A small energy chain feeds a lead to a cradle that slides 450 mm along a lifting fork. Its lower run needs something to lie on beside the fork, and a fixed point for its end.

- Fork: steel tube 50.8 mm wide, wall 6.35 mm. Its inner side face and its underside are the datums.
- Chain: 26 mm wide, middle 18.6 mm inward of the side face. Its lower run rests level with the fork's underside.
- The chain's end bracket has a floor 1.5 mm thick and takes two M3 screws from above, 10 mm apart across the chain.
- From those screws the run lies flat for up to 275 mm toward the column.
- Load: chain and a 7 mm lead, under 1 kg. The fork moves up and down at 31 mm/s.
- Dusty hall. Six a year.

A flat strip under the fork does both jobs. It is laser-cut from 4.76 mm S235 plate and welded to the fork's underside, so its top is level with the chain's run without any spacer.

The strip is 66 mm wide. Of that, 29 mm lies under the fork for the weld and 37 mm stands out inward. The chain's far edge is at 31.6 mm, so 5 mm remains beyond it. The length is 333 mm, with 28 mm ahead of the end screws and 305 mm behind them. The flat run is thus carried with 30 mm to spare.

The load would allow thinner sheet. The thickness comes from the two M3 threads, which get about nine turns, and from welding to a 6.35 mm wall. They are tapped after welding. Corners are rounded to 3 mm, and the strip is painted with the fork.

The model, in build123d:

```python
"""Chain shelf. z = 0 is its underside, and the fork's underside lies on its top, at z = 4.76.
The fork's inner side face is at x = 160.6, with the fork on the +x side; +y points to the column."""

import functools
from build123d import *

T5 = 4.76
LINK = 46
ANCHOR_SCREWS = [(LINK / 2, -10), (LINK / 2, 10)]
SMALL, CRADLE_CHAIN_X, CRADLE_CHAIN_Y, CHAIN_SHELF = 0.5, 142, -543, (124, 190, -583, -250)
SMALL_ANCHOR_SCREWS = [(SMALL * u, SMALL * v) for u, v in ANCHOR_SCREWS]
UP = (0, 0, 1)
HANGING = (Align.CENTER, Align.CENTER, Align.MAX)


def spread(place, spots, z=0, turn=Location()):
    return [place * Pos(x, y, z) * turn for x, y in spots]


def piece(make):
    """Builds a piece once and names it after its function."""
    @functools.cache
    @functools.wraps(make)
    def named():
        part = make()
        part.label = make.__name__[5:].replace("_", " ").capitalize()
        return part
    return named


def outline(*points):
    """A sketch through corners (x, y) or (x, y, radius)."""
    with BuildSketch(mode=Mode.PRIVATE) as sketch:
        with BuildLine():
            if any(len(p) > 2 for p in points):
                FilletPolyline(*[p[:2] for p in points], radius=[p[2] if len(p) > 2 else 0 for p in points], close=True)
            else:
                Polyline(*points, close=True)
        make_face()
    return sketch.sketch


def frame(left, right, bottom, top, radius=0):
    return outline(*[(x, y, radius) if radius else (x, y) for x, y in ((left, bottom), (right, bottom), (right, top), (left, top))])


def face_at(at):
    return at if isinstance(at, Location) else Pos(0, 0, at)


def drill(diameter, spots, at, depth):
    """Holes that go down from a face, which is given by its height or as a place."""
    with Locations(*spread(face_at(at), spots)):
        Cylinder(diameter / 2, depth, align=HANGING, mode=Mode.SUBTRACT)


def lay(sketch, low, high, mode=Mode.ADD):
    """Extrudes a flat sketch between two heights."""
    extrude(Pos(0, 0, low) * sketch, amount=high - low, dir=UP, mode=mode)


@piece
def make_chain_shelf():
    with BuildPart() as shelf:
        lay(frame(*CHAIN_SHELF, 3), 0, T5)
        drill(3, [(CRADLE_CHAIN_X + v, CRADLE_CHAIN_Y - u) for u, v in SMALL_ANCHOR_SCREWS], T5, T5)
    return shelf.part


result = make_chain_shelf()
```
